Four long screws hold an electric motor together and to its gearbox. Measured from the face under the head, each passes a 9 mm aluminium plate and a 178 mm housing, through 5.5 mm holes. At 187.15 mm it reaches an aluminium flange tapped M5. Two of the holes go right through; the other two are blind, with 9.3 mm of full thread and a drilled depth of 10.6 mm.

Together they clamp a bearing shield's rim under the plate and carry the motor's weight and its 4 N m of torque, so the load on each is small. They are tightened from the rear with a screwdriver, next to a brake, and may be undone for service. The room is dry.

With four in each motor, we need 2,400 a year.

The screw is 195 mm long. It enters the flange by 7.85 mm, over one and a half diameters, which suits aluminium, and in the blind holes it stops short of the end of the 9.3 mm thread.

At this length and number it is headed cold from 23MnB4 wire in two blows, its thread is rolled, and it is zinc plated. The wire is 4.48 mm, the pitch diameter of M5, so rolling raises the thread to 5 mm and the long shank stays thin. That leaves half a millimetre all round in the 5.5 mm holes. Only the last 16 mm is threaded.

The pan head is 9.5 mm across and 3.7 mm high, which covers the hole by 2 mm all round. A cross recess 2.2 mm deep takes the screwdriver.

CAD program (CadQuery, mm):

```python
"""Tie screw."""

import cadquery as cq

TIE_HEAD = (9.5, 3.7)
TIE_RECESS = (4.6, 1.2, 2.2)
TIE_LENGTH, TIE_SHANK_D, TIE_THREAD = 195, 4.48, 16  # M5 rolled on a thin shank


def cross_recess(span, width, depth):
    top = cq.Workplane("XY", origin=(0, 0, TIE_HEAD[1]))
    return top.rect(span, width).extrude(-depth).union(top.rect(width, span).extrude(-depth))


def tie_screw_section():
    (head, height), tip = TIE_HEAD, -TIE_LENGTH
    return (
        cq.Workplane("XZ")
        .moveTo(0, tip)
        .lineTo(2.5, tip)
        .lineTo(2.5, tip + TIE_THREAD)
        .lineTo(TIE_SHANK_D / 2, tip + TIE_THREAD)
        .lineTo(TIE_SHANK_D / 2, 0)
        .lineTo(head / 2, 0)
        .lineTo(head / 2, 0.4 * height)
        .tangentArcPoint((head / 2 - 0.6 * height, height), relative=False)
        .lineTo(0, height)
        .close()
    )


screw = tie_screw_section().revolve(360, (0, 0, 0), (0, 1, 0))
screw = screw.cut(cross_recess(*TIE_RECESS))

result = screw
```
